The forearm of our robot can be drawn out by hand, and this is the part that slides. It carries the wrist and gripper.

Measured from the elbow axis, drawn out:
- guide bush, 32.25 mm bore, from 92 to 152
- slit clamps for 32 mm, from 152 to 169 and from 381 to 398
- an M4 screw with a flat end in the first clamp at 160.5, its tip 14.85 mm from the axis; it must stop the slide at both ends and keep the tube from turning
- the hand's socket, 31.75 mm bore with an O-ring near its mouth, from 398 to its floor at 436

Stroke 210 mm inward; the way behind the bush is open. A coiled lead needs 24 mm clear inside. Bending at the first clamp reaches 40 N m. Used outdoors, often with gritty hands. We need 25 a year.

Bush and clamp settle the outside at 32 mm, a stock size, so I saw the piece from drawn 6061 tube with a 2.5 mm wall and anodise it. The bore of 27 mm passes the coiled lead.

It is 346 mm long: from the socket's floor back to 2 mm behind the bush, so the whole bush still guides it when drawn out.

Drawn tube isn't round enough for an O-ring. The last 38 mm are turned to 31.7 mm, with a lead-in that spares the ring.

A milled groove 4.1 mm wide and 1.3 mm deep takes the screw's tip with 0.15 mm under it. Its length is the stroke plus one width, 214.1 mm, so its ends are the stops. It leaves 1.2 mm of wall. The plain tube has a section modulus of 1,587 mm³ and the groove costs about 7 %, so 40 N m gives some 27 MPa.

Left as cut, the groove and the sawn rear end would have sharp edges. Hands grip the tube along the groove, and the rear end has to enter the bush, so both are broken by 0.2 mm before anodising. On the groove a 90° cutter does it, run 0.15 mm short at each end, because the tube's round stands higher there than at the groove's sides.

The part in build123d (millimetres):

```python
"""Inner tube; z = 0 at its rear end, 90 mm from the elbow axis when drawn out."""

from build123d import *

X, Y, Z = Vector(1, 0, 0), Vector(0, 1, 0), Vector(0, 0, 1)  # z: along the tube, toward the hand
CUT = Mode.SUBTRACT
THICK_WALL = 2.5
TRUED = 0.3  # turned off a drawn tube's diameter where it enters a bore
OUTER_TUBE_SPAN, INNER_TUBE_SPAN, WRIST_TUBE_SPAN = (22, 152), (90, 436), (398, 553)
STROKE = 210
KEY_DEPTH = 1.3
BREAK = 0.2  # chamfer of the groove's edges and of the sawn rear end
FOREARM_BORES = (38, 32)
COLLAR_LENGTH = 34
KEY_AT = OUTER_TUBE_SPAN[1] + COLLAR_LENGTH / 4


def spot(at, z_dir=Z, x_dir=None):
    """A place from its origin and the ways its z and x point."""
    z_dir = Vector(z_dir)
    return Plane(at, x_dir=x_dir if x_dir is not None else (Y if abs(z_dir.X) > 0.5 and abs(z_dir.Y) < 1e-9 else X if abs(z_dir.X) < 1e-9 else z_dir.cross(Z)), z_dir=z_dir).location


def lathe(points):
    """The solid of a half section, given as (radius, z)."""
    return Solid.revolve(Face(Wire.make_polygon([(r, 0, z) for r, z in points])), 360, Axis.Z)


def tube(diameter, wall, length):
    with BuildPart() as part:
        with BuildSketch():
            Circle(diameter / 2)
            Circle(diameter / 2 - wall, mode=CUT)
        extrude(amount=length)
    return part.part


def trued_end(diameter, tip, into, length):
    """A tube's end at z = tip, with a lead-in for the O-ring that it enters."""
    r = (diameter - TRUED) / 2
    add(spot((0, 0, tip), into) * lathe([(r - 0.6, 0), (r + 1, 0), (r + 1, length), (r, length), (r, 1.6)]), mode=CUT)


def length_of(ends):
    return ends[1] - ends[0]


with BuildPart() as part:
    add(tube(FOREARM_BORES[1], THICK_WALL, length_of(INNER_TUBE_SPAN)))
    trued_end(FOREARM_BORES[1], length_of(INNER_TUBE_SPAN), -Z, INNER_TUBE_SPAN[1] - WRIST_TUBE_SPAN[0])
    with BuildSketch(Plane.XZ.offset(FOREARM_BORES[1] / 2 - KEY_DEPTH)):  # the key screw runs in this groove, whose ends stop the slide
        with Locations((0, KEY_AT + STROKE / 2 - INNER_TUBE_SPAN[0])):
            SlotOverall(STROKE + 4.1, 4.1, rotation=90)
    extrude(amount=2, mode=CUT)
    for rise in (-0.5, 0.5):  # a 90 degree cutter breaks the groove's edges; 0.3 more in width, as the tube's round falls away at the sides
        with BuildSketch(Plane.XZ.offset(FOREARM_BORES[1] / 2 + rise)):
            with Locations((0, KEY_AT + STROKE / 2 - INNER_TUBE_SPAN[0])):
                SlotOverall(STROKE + 4.1 + 2 * (BREAK + rise), 4.1 + 0.3 + 2 * (BREAK + rise), rotation=90)
    loft(ruled=True, mode=CUT)
    chamfer(part.faces().sort_by(Axis.Z)[0].edges(), BREAK)  # the rear end, inside and out

result = part.part
```
